This part frames the mouths of four compartments, two by two, in a hospital robot, and gives their doors something to seal against; boxes 150 mm wide and 220 high pass through, and it is wiped with disinfectant. From its middle, the decks above and below lie at ±314 mm, the compartments' side walls offer M4 nuts at x ±210, heights ±92.75 and ±222.75, the tray rims lie 17.5 above and 282.5 below, each 14 over its tray's floor, a 3 mm upright divider between the left and right compartments ends 0.3 behind the frame at x 0, and a 6 mm push rod passes at x 5, height −5.5. Each shut door stays 3.5 mm ahead of it on a soft seal and lands on one 10 mm rubber stop at x ±12, height ±284, where a hand may push with 100 N; 200 are made a year.

Four seals want one flat face, so the frame is a single sheet of 2 mm 5052, laser cut without a bend and powder coated for wiping. It measures 436 × 627.4 mm, which leaves 0.3 mm to each deck.

The openings are 176 × 264 mm, 26 wider and 44 higher than the box. Their lower edges lie 18 mm above and 282 below the middle, within 0.5 mm of the tray rims, so a box lifted 19 mm off the tray's floor, 5 over the rim, clears rim and rounded corners. Between left and right openings stays a land of 28 mm, between the rows 36, enough for a seal round each.

The corners have a radius of 25 mm. That leaves solid sheet where the door stops sit; with sharp corners a stop at 12, 284 would hang over the opening's corner at 14, 282. The sheet can't carry a push of 100 N there from side wall to side wall, some 400 mm; it gives 0.3 mm and then leans on the divider. With the stop 10.5 mm beside the divider, the push bends the 31.7 mm strip beyond the opening with 1 N m, or 47 MPa, where 5052-H32 yields at about 190.

Eight 4.5 mm holes meet the side walls' nuts, and a 6.5 mm hole guides the push rod.

The model, in FreeCAD:

```python
"""Face frame, lying flat: x runs across, y up, and its middle is at x = 0, y = 648. The doors are on the side of +z."""

import FreeCAD as App
import Part
from FreeCAD import Vector

MID_Z = 648
DECK_T, DECK_RISE = 3, 314                    # the outer decks' inner faces lie so far above and below the middle
BAY_H = DECK_RISE - DECK_T / 2
FACE_T = 2
FACE_HALF = 218
FACE_SCREW_X, FACE_SCREW_RISE = 210, 65
OPENING_X, OPENING_Z, OPENING_R = (14, 190), (18, 282), 25     # from the middle
EJECTOR = (5, MID_Z - 5.5)
EJECTOR_D = 6
BOTH = (-1, 1)


def hole_pattern(holes):
    """Cylinders through the face from {diameter: places}."""
    return [Part.makeCylinder(d / 2, FACE_T, Vector(x, y, 0)) for d, places in holes.items() for x, y in places]


def both_sides(places):
    return [(side * x, y) for x, y in places for side in BOTH]


def rounded_plate(x, y, width, height, radius):
    """Plate with its middle at x, y and its upright edges rounded."""
    plate = Part.makeBox(width, height, FACE_T, Vector(x - width / 2, y - height / 2, 0))
    return plate.makeFillet(radius, [e for e in plate.Edges if e.BoundBox.ZLength > FACE_T / 2])


UPRIGHT_L = 2 * DECK_RISE
TIERS = [MID_Z + row * (BAY_H + DECK_T) / 2 for row in BOTH]
FACE_SCREWS = both_sides([(FACE_SCREW_X, z + side * FACE_SCREW_RISE) for z in TIERS for side in BOTH])
OPENING = (OPENING_X[1] - OPENING_X[0], OPENING_Z[1] - OPENING_Z[0])


def make_face_frame():
    frame = rounded_plate(0, MID_Z, 2 * FACE_HALF, UPRIGHT_L - 0.6, 2)
    openings = [
        rounded_plate(side * sum(OPENING_X) / 2, MID_Z + row * sum(OPENING_Z) / 2, *OPENING, OPENING_R)
        for side in BOTH
        for row in BOTH
    ]
    return frame.cut(openings + hole_pattern({4.5: FACE_SCREWS, EJECTOR_D + 0.5: [EJECTOR]}))


result = make_face_frame()
Part.show(result)
```
